Between the two 80 mm end covers of a joint motor, this part forms the side wall, holds their faces 17 mm apart and sheds heat to still air. Each cover centres on it with a spigot 69.7 mm across and 1 mm high; four M2.5 screws pass from cover to cover on a 74 mm circle at 45°, 135°, 225° and 315°, and the tips of M3 mounting screws may enter from either end at eight places on that circle, from 22.5° in steps of 45°. A 67 mm rotor turns inside, a bundle of leads in its guide runs the full height at 0°, 9.7 mm wide and out to 38.35 mm from the axis, the host leaves 90 mm of diameter, and 3,000 are needed a year.

The section is the same at every height apart from the ends, so I extrude it in 6063-T6 and saw it to length: the cooling grooves then cost no milling. There are 48, in eight groups of six. Most are 4 mm deep, which leaves 1.5 mm to the 69 mm bore and about doubles the outer surface. The cooling gains far less: the grooves are only about 2 mm wide and the covers close them at both ends, so still air hardly moves in them. Reckon with little more heat than a plain 80 mm wall sheds. The fins are 1.2 mm thick so that they come through the die.

Wide lands at 0°, 90°, 180° and 270° each have a channel 10 mm wide inside, with 1.6 mm of metal behind it. The leads need only one, but with four the ring fits in any quarter turn and either way up. Narrow lands hold the case screws. Under each M3 screw the groove is shallower, round a 3.4 mm hole. A 3.1 mm hole would be too tight: it would leave an M3 tip 0.05 mm all round, but the M2.5 screws in their 2.7 mm holes let the ring and one cover each shift 0.1 mm either way, so a tip could strike the ring by up to 0.15 mm. At 3.4 mm the tip has 0.2 mm all round, which just covers both shifts, and the hole still leaves 0.4 mm of metal to the register and 0.5 mm to the next grooves. Both ends are faced and bored to a 69.8 mm register, and the ring is anodised black.

The part in build123d (millimetres):

```python
"""Finned ring."""

from math import cos, hypot, radians, sin
from build123d import *

CLEAR_D = {2: 2.2, 2.5: 2.7, 3: 3.2}
EDGE = 0.2  # broken edges
CASE_D = 80
RING_BORE = 69
RING_H = 17
REGISTER_D = 69.8
SPIGOT_H = 1
RIM_PCD = 74
MOUNTS = 8
MOUNT_START = 22.5
CASE_M = 2.5
CASE_SCREWS = 4
CASE_START = 45
GROOVE_FROM, GROOVE_TO, GROOVE_H = 9.5, 40.5, 4
FIN_START, FIN_PITCH, FINS, FIN_TIP, FIN_ROOT = 15, 5, 5, 0.35, 0.7
FIN_T = 1.2  # to come through the die
PORT_D, PORT_BOSS_D = 3.4, 4.8  # an M3 tip clears the port though ring and cover shift on the case screws
WAY_R, WAY_W, WAY_CORNER, CHANNEL_W, CHANNEL_CORNER = 38.4, 8.3, 1.6, 10, 2.5  # the way in each cover, and the channel in the ring
FAN_FROM = 19
UP = (0, 0, 1)


def polar(r, angle):
    return r * cos(radians(angle)), r * sin(radians(angle))


def way_outline(width=WAY_W, corner=WAY_CORNER):
    """The way for the leads, along +x out into the wide land."""
    with BuildSketch() as way, Locations(((FAN_FROM + WAY_R) / 2, 0)):
        RectangleRounded(WAY_R - FAN_FROM, width, corner)
    return way.sketch


def groove_group():
    """The six grooves between a wide land on +x and the next narrow land."""
    with BuildSketch() as grooves:
        Polygon((0, 0), polar(CASE_D, GROOVE_FROM), polar(CASE_D, GROOVE_TO), align=None)
        Circle(CASE_D / 2 + 1, mode=Mode.INTERSECT)
        Circle(CASE_D / 2 - GROOVE_H, mode=Mode.SUBTRACT)
        for k in range(FINS):
            Rectangle(2 * CASE_D, FIN_T, rotation=FIN_START + FIN_PITCH * k, mode=Mode.SUBTRACT)
        fillet([v for v in grooves.vertices() if hypot(v.X, v.Y) < RIM_PCD / 2], FIN_ROOT)
        with Locations(polar(RIM_PCD / 2, MOUNT_START)):
            boss = Circle(PORT_BOSS_D / 2, mode=Mode.PRIVATE)
        add(boss & grooves.faces().sort_by_distance(polar(RIM_PCD / 2, MOUNT_START))[0], mode=Mode.SUBTRACT)
    return grooves.sketch


def ring_section():
    """The extruded section: grooves outside, and a channel inside each wide land."""
    group = groove_group()
    with BuildSketch() as section:
        Circle(CASE_D / 2)
        with PolarLocations(0, CASE_SCREWS):
            add([group, group.mirror(Plane.XZ)], mode=Mode.SUBTRACT)
        fillet([v for v in section.vertices() if hypot(v.X, v.Y) > CASE_D / 2 - 0.01 and abs(v.Y) > 1], FIN_TIP)
        Circle(RING_BORE / 2, mode=Mode.SUBTRACT)
        with PolarLocations(0, CASE_SCREWS):
            add(way_outline(CHANNEL_W, CHANNEL_CORNER), mode=Mode.SUBTRACT)
    return section.sketch


REGISTER_H = SPIGOT_H + EDGE

with BuildPart() as ring:
    extrude(ring_section(), RING_H, dir=UP)
    # A register for each cover's spigot
    with Locations(Plane.XY.offset(RING_H), -Plane.XY):
        CounterSinkHole(REGISTER_D / 2, REGISTER_D / 2 + EDGE, REGISTER_H, 90)
    # Room for the tips of the mounting screws, and holes for the case screws
    with PolarLocations(RIM_PCD / 2, MOUNTS, MOUNT_START):
        Hole(PORT_D / 2)
    with PolarLocations(RIM_PCD / 2, CASE_SCREWS, CASE_START):
        Hole(CLEAR_D[CASE_M] / 2)

result = ring.part
```
